The fixed half of a pepper mill's grinder. Its lower face is the datum and its top is at 11 mm, against a ledge that is open 23 mm across. A screwed-on ring, open 24.8 mm across, holds it up from below.

It sits in a plastic pocket, 27.0 mm across at the top and 27.2 mm at the datum. Six ribs in the pocket reach in to radius 13.3 mm at the top and 13.4 mm below. Two opposite keys, 2.7 mm wide at the datum and growing 0.6° upwards, reach in to radius 12.55 mm there.

The turning burr inside goes clockwise, seen from above, and has a toothed cone. At the finest setting its tips are 21 mm across at the datum and 16.4 mm at 4 mm height; from there it can drop 2.4 mm. It has 30 V grooves, 0.3 mm deep at the rim and 0.8 mm at the throat, wound 8° clockwise from rim to throat. Above the cone it has a fluted core, up to 14.6 mm across.

Corns of up to 5 mm arrive from above, and the torque reaches 2 N m. Food contact; 20,000 needed yearly.

Cracking corns for years needs a hard edge, and this many teeth are too dear to cut one by one. So the burr is stainless 420, metal injection moulded and hardened to 52 HRC.

It works in two stages. At the top, 12 coarse teeth, 1.4 mm deep, catch whole corns against the fluted core. Below, a cone matches the turning burr, with its tips at 21 mm and 16.4 mm, so the tips meet at the finest setting. It has 36 V grooves, which never all line up with the other burr's 30. They wind 8° the opposite way, so the edges cross and shear. They shrink from 0.8 mm deep at the throat to 0.3 mm at the rim, which limits the grain.

The coarse teeth open upwards and the cone downwards, so each draws along the axis.

Outside, the burr is 26.7 mm across at the top and 26.9 mm below: the pocket's ribs grip it by 0.05 mm. Two grooves, 3 mm wide at the lower face, leave the keys 0.15 mm.

The model, in FreeCAD:

```python
"""Outer burr."""

from math import cos, radians, sin, tan

import FreeCAD as App
import Part
from FreeCAD import Vector

PLAY = 0.15
DRAFT = 0.6
SEAT_R = 13.5
FEED_R = 11.5
BURR_H = 11
CONE_ANGLE = 30
CONE_R = 10.5
CONE_H = 4
OUTER_TEETH = 36
SKEW, SKEW_STEPS = 8, 4  # the teeth wind so far from rim to throat, opposite ways on the two burrs, and cross like shears
TOOTH_IN, TOOTH_OUT = 0.8, 0.3  # depth at the throat and at the rim
BREAKERS, BREAKER_DEPTH = 12, 1.4  # the outer burr's coarse teeth
GROOVE_W, GROOVE_R = 3, 12.4
THROAT_R = CONE_R - CONE_H * tan(radians(CONE_ANGLE))
SLOPE = tan(radians(DRAFT))


def polar(radius, angle, z):
    return Vector(radius * cos(radians(angle)), radius * sin(radians(angle)), z)


def teeth(z, tip, root, count, turn):  # V teeth whose steep flanks meet the turning burr's as it goes clockwise, seen from above
    step = 360 / count
    points = [polar(r, turn + i * step + a, z) for i in range(count) for r, a in ((tip, 0), (root, step / 3))]
    return Part.makePolygon(points, True)


def fine_cone(count):  # the room inside the outer burr's fine teeth
    sections = []
    for share in (i / SKEW_STEPS for i in range(SKEW_STEPS + 1)):
        tip, depth = CONE_R + share * (THROAT_R - CONE_R), TOOTH_OUT + share * (TOOTH_IN - TOOTH_OUT)
        sections.append(teeth(share * CONE_H, tip, tip + depth, count, share * SKEW))
    return Part.makeLoft(sections, True, False, False, 8)


def square(x, width, z):
    h = width / 2
    return Part.makePolygon([Vector(x - h, -h, z), Vector(x + h, -h, z), Vector(x + h, h, z), Vector(x - h, h, z)], True)


throat = teeth(CONE_H, THROAT_R, THROAT_R + BREAKER_DEPTH, BREAKERS, SKEW)
mouth = teeth(BURR_H, FEED_R - BREAKER_DEPTH, FEED_R, BREAKERS, 2 * SKEW)
groove_top = GROOVE_W + 2 * BURR_H * SLOPE
groove_x = GROOVE_R + GROOVE_W / 2
groove = Part.makeLoft([square(groove_x, GROOVE_W, 0), square(groove_x, groove_top, BURR_H)], True, True)
burr = Part.makeCone(SEAT_R - PLAY + BURR_H * SLOPE, SEAT_R - PLAY, BURR_H)
burr = burr.cut(groove)
burr = burr.cut(groove.rotated(Vector(0, 0, 0), Vector(0, 0, 1), 180))
burr = burr.cut(Part.makeLoft([throat, mouth], True, True))
burr = burr.cut(fine_cone(OUTER_TEETH))

result = burr
Part.show(result)
```
